A spacer is wanted between a lock nut and the upper of two preloaded angular contact bearings on a robot's tool spindle.

Heights are from the bearing's top face. The spindle's Ø17 seat runs on to 1 mm above it; a groove 2 mm wide follows, and then the M17 × 1 thread, which ends 8 mm up. The nut is Ø28 and 5 mm high, and needs most of its thread engaged. The bearing's inner ring is 22.8 mm outside, with a seal beyond that which must not be touched. A fixed ring with a Ø30 bore surrounds the space.

The spacer turns with the spindle and passes on the nut's whole clamping force. The bearings must not be tilted. 200 a year, in air that is sometimes damp.

Without a spacer the nut would run onto the end of the Ø17 seat before it clamped the bearing. A ring 2 mm thick lifts it 1 mm clear of the seat, and 4 of the nut's 5 mm still engage the thread.

The outside is Ø22, so the ring presses on the inner race and stays off the seal. The bore is Ø17.1, loose enough to slide on and lie flat against the bearing.

A ring that is thicker on one side would tilt the race and spoil the preload. It is therefore bored and parted off the bar, and the parted face is then ground parallel to the other. 303 stainless turns easily and doesn't rust.

CAD program (build123d, mm):

```python
"""Bearing collar."""

from build123d import *

BEARING = (17, 35, 10)
SPINDLE_SHOULDER_D = 22
BEARING_COLLAR = 2
COLLAR_PLAY = 0.1


def half_section(*corners):
    """A turned outline from (radius, z, corner radius) points, in the XZ plane."""
    with BuildSketch(Plane.XZ) as section:
        Polygon(*[c[:2] for c in corners], align=None)
        for c in corners:
            if len(c) > 2 and c[2]:
                fillet(section.vertices().sort_by_distance((c[0], c[1], 0))[0], c[2])
    return section.sketch


def turned_part(*corners):
    with BuildPart() as piece:
        revolve(half_section(*corners), Axis.Z)
    return piece.part


def sleeve(bore, outside, z0, z1, edge=0):
    """The half section of a plain ring, its outer edges chamfered only if an edge is given."""
    r = outside / 2
    rim = [(r - edge, z0), (r, z0 + edge), (r, z1 - edge), (r - edge, z1)] if edge else [(r, z0), (r, z1)]
    return [(bore / 2, z0), *rim, (bore / 2, z1)]


result = turned_part(*sleeve(BEARING[0] + COLLAR_PLAY, SPINDLE_SHOULDER_D, 0, BEARING_COLLAR))
```
